Please design the right rear leg of a chest of drawers. Dimensions run from its inner face (toward the drawers), its front face and the floor.

- Floor pad: 3 thick. The top sits at 977.
- Side rails: 22 × 43 high, against the front face, centred at 112.5 and 955.5, outer faces 50 from the inner face.
- Side panel: 6 mm tongue centred 39 from the inner face, height 128 to 939, entering 7.5 with 2.5 more for swelling.
- Back rails: 22 × 43 high, at the same heights, against the inner face, starting 7 behind the front face.
- Back sheet: 6 thick, behind those rails, overlapping the post by 19.5 from 91.5 up to 976.5, lower corners rounded to radius 8. It must not project.
- Runner ends: 24 long, 21.2 high, 8.3 thick, corners rounded to radius 7, flush in the inner face every 168 from 204.5. Each is held by a 3.5 × 25 screw, 13 behind the front face.

Loads are 220 N down and 115 N fore-and-aft from the upper back rail. Scratches must sand out. Yearly need: 2,000.

Adding the 7 mm setback, 22 mm back rail and 6 mm sheet gives a post 35 mm deep. The side rails make it 50 mm wide. I use planed oak, which can be sanded, rout the groove, rebate and runner housings, and drill the holes.

The sheet lies in a rebate 6 mm deep and 20 mm wide, which leaves 0.5 mm beside its sawn edge. The rebate begins at 91 mm, so the leg below keeps its full section. Six screw pilots at 154 mm pitch hold the sheet. They stay at least 30 mm above or below the runner housings.

Each rail has two 8 mm dowels in 21 mm deep holes. The panel groove is 10 mm deep, so the tongue can swell by 2.5 mm without pushing the post. The runner housings are 8.3 mm deep and 21.7 mm high: the runner rests on the lower wall and has a little room above.

The part in CadQuery (millimetres):

```python
"""Rear post right."""

import cadquery as cq

HEIGHT = 1000
TOP_T = 23
POST_W, POST_D, POST_R = 50, 35, 3
RAIL_H, TOP_RAIL_H, DIVIDER_H = 43, 30, 27
RAIL_T = 22
DRAWERS, OPENING_H = 5, 141
EASE = 1  # on planed edges
PAD_T = 3
PLAY = 0.5  # beside sawn edges
DOWEL_PITCH = 16
DOWEL_HOLE, DOWEL_DEPTH = 8.1, 21
GROOVE_W, POST_GROOVE, RAIL_GROOVE = 6.35, 10, 6  # width of a quarter-inch cutter, and depths
PLY_T, REBATE_W, REBATE_R = 6, 20, 8
BACK_SCREWS = 6
BACK_SCREW_PITCH = 154
GAP = 1.5
TRACK_H = 22
TRACK_DEPTH = 6
RUNNER_T, RUNNER_PLAY, RUNNER_SIDE_PLAY, NOSE_R = 15, 0.8, 0.8, 7
LAP_L = 24
LAP_ROOM = 1
RUNNER_SCREW_EDGE = 13
PLY_SCREW = (3, 20)
SHORT_SCREW = (3.5, 25)
PILOT = {3: 2.1, 3.5: 2.5, 5: 3.5}
PILOT_ROOM = 0.6
CASE_TOP = HEIGHT - TOP_T
PITCH = OPENING_H + DIVIDER_H
SILL = CASE_TOP - TOP_RAIL_H - DRAWERS * PITCH + DIVIDER_H
CASE_BOTTOM = SILL - RAIL_H
CASE_MIDDLE = (CASE_TOP + CASE_BOTTOM) / 2
RAIL_Z = [CASE_BOTTOM + RAIL_H / 2, CASE_TOP - RAIL_H / 2]
RUNNER_Z = [SILL + OPENING_H / 2 + n * PITCH for n in range(DRAWERS)]
BACK_SCREW_Z = [CASE_MIDDLE + (n - (BACK_SCREWS - 1) / 2) * BACK_SCREW_PITCH for n in range(BACK_SCREWS)]
POST_GROOVE_L = CASE_TOP - RAIL_H - SILL + 2 * RAIL_GROOVE
UPRIGHT_PAIR = [(0, s * DOWEL_PITCH / 2) for s in (-1, 1)]
SIDE_PAIR = [(y, z - RAIL_GROOVE / 2) for y, z in UPRIGHT_PAIR]  # in a lower side rail, clear of its groove
REAR_DOWELS = [((POST_D - RAIL_T) / 2 - PLY_T, level + z) for level in RAIL_Z for _, z in UPRIGHT_PAIR]
SIDE_DOWEL_Z = [level + s * z for level, s in zip(RAIL_Z, (1, -1)) for _, z in SIDE_PAIR]
RUNNER_H, RUNNER_PROUD = TRACK_H - RUNNER_PLAY, GAP + TRACK_DEPTH - RUNNER_SIDE_PLAY
LAP_T = RUNNER_T - RUNNER_PROUD


def pilot_depth(screw, through):
    return screw[1] - through + PILOT_ROOM


def eased_edges():
    """A left post's edges (x, y) and the stretches along which they are eased; they stay square where a rail meets them flush."""
    x, y, leg = POST_W / 2, POST_D / 2, (PAD_T, CASE_BOTTOM)
    return [(x, y, [leg]), (-x, -y, [leg, (SILL, CASE_TOP - RAIL_H)]), (x, -y, [leg])]


def post():
    """A left post. Its origin is on the floor under its centre, a pad's thickness below its foot; the drawers lie toward +x."""
    inner = cq.Workplane("YZ", origin=(POST_W / 2, 0, 0))
    side = cq.Workplane("XZ", origin=(0, -POST_D / 2, 0))
    side_rail = (RAIL_T - POST_W) / 2
    part = (
        cq.Workplane("XY", origin=(0, 0, PAD_T))
        .rect(POST_W, POST_D)
        .extrude(CASE_TOP - PAD_T)
        .edges("<X and >Y")
        .fillet(POST_R)
    )
    rounded = cq.Workplane("XY").rect(POST_W, POST_D).extrude(HEIGHT).edges("|Z").fillet(EASE)
    for x, y, stretches in eased_edges():
        for low, high in stretches:
            corner = cq.Workplane("XY", origin=(x, y, low)).rect(2 * EASE, 2 * EASE).extrude(high - low)
            part = part.cut(corner.cut(rounded))

    # Side rails and panel
    part = part.copyWorkplane(side).pushPoints([(side_rail, z) for z in SIDE_DOWEL_Z]).hole(DOWEL_HOLE, DOWEL_DEPTH)
    part = (
        part.copyWorkplane(side)
        .pushPoints([(side_rail, CASE_MIDDLE)])
        .slot2D(POST_GROOVE_L + GROOVE_W, GROOVE_W, 90)
        .cutBlind(-POST_GROOVE)
    )

    # Rails across the case
    part = part.copyWorkplane(inner).pushPoints(REAR_DOWELS).hole(DOWEL_HOLE, DOWEL_DEPTH)

    # The runners lie on the lower walls of these housings, with room above and at the ends
    housings = (
        inner.pushPoints([(-POST_D / 2, z + PLAY / 2) for z in RUNNER_Z])
        .rect(2 * (LAP_L + LAP_ROOM), RUNNER_H + PLAY)
        .extrude(-LAP_T)
        .edges("|X")
        .fillet(NOSE_R)
    )
    part = (
        part.cut(housings)
        .copyWorkplane(cq.Workplane("YZ", origin=(POST_W / 2 - LAP_T, 0, 0)))
        .pushPoints([(RUNNER_SCREW_EDGE - POST_D / 2, z) for z in RUNNER_Z])
        .hole(PILOT[SHORT_SCREW[0]], pilot_depth(SHORT_SCREW, LAP_T))
    )

    rebate = (
        cq.Workplane("XZ", origin=(POST_W / 2, POST_D / 2, CASE_BOTTOM))
        .center(0, HEIGHT / 2)
        .rect(2 * REBATE_W, HEIGHT)
        .extrude(PLY_T)
        .edges("|Y")
        .fillet(REBATE_R)
    )
    return (
        part.cut(rebate)
        .copyWorkplane(cq.Workplane("ZX", origin=(0, POST_D / 2 - PLY_T, 0)))
        .pushPoints([(z, (POST_W - REBATE_W) / 2) for z in BACK_SCREW_Z])
        .hole(PILOT[PLY_SCREW[0]], pilot_depth(PLY_SCREW, PLY_T))
    )


result = post().mirror("YZ")
```
